A lunar rover's whip antenna lies folded along the deck during launch and then swings up through 90° on its own spring. Until then its burn-wire release holds it down. Its free length would slap the deck under vibration, so give it something to lie in.

The rod is 7.6 mm in diameter from 53 mm to its tip at 185 mm from the hinge, and its axis lies 8 mm above the deck. The hinge axis runs across the rod, so it leaves straight up. Nothing may hook it on the way. The deck is a radiator, so cover as little of it as you can, and don't drill it. The antenna weighs 14 g. We need two a year.

The rod leaves upward, so the rest is an open cradle: a half-round groove 8.0 mm wide, centred on the rod's own axis. It holds the rod sideways over half its depth with 0.2 mm of play all round, and nothing reaches over it. Only the antenna's own release keeps the rod down in it.

I print it in PA12 powder. The plastic won't mark the rod, the part weighs about 1.3 g, and a printed groove costs nothing extra at this number. It is bonded to the deck, which avoids holes.

The foot is 24 mm along the rod and 12 mm across, so each flank of the groove is 2 mm thick at the top. Seen from the side it rises from 1.5 mm at the ends to 8 mm over the middle 8 mm. The long foot gives the bond area against tipping, and the slopes take away material that holds nothing.

The part in CadQuery (millimetres):

```python
"""Whip rest. The cradle of the folded whip.

z = 0 lies on the deck. x runs along the rod, away from its hinge; x = 0 is 80 mm from the hinge's axis.
"""

import cadquery as cq

WHIP_AXIS = 8
WHIP_D = 7.6
WHIP_REST_L = 24
WHIP_REST_W = 12

rest = (
    cq.Workplane("XZ")
    .polyline([(-WHIP_REST_L / 2, 0), (WHIP_REST_L / 2, 0), (WHIP_REST_L / 2, 1.5), (4, WHIP_AXIS), (-4, WHIP_AXIS), (-WHIP_REST_L / 2, 1.5)])
    .close()
    .extrude(WHIP_REST_W / 2, both=True)
)
whip = (
    cq.Workplane("YZ")
    .center(0, WHIP_AXIS)
    .circle((WHIP_D + 0.4) / 2)
    .extrude(WHIP_REST_L / 2, both=True)
)

result = rest.cut(whip)
```
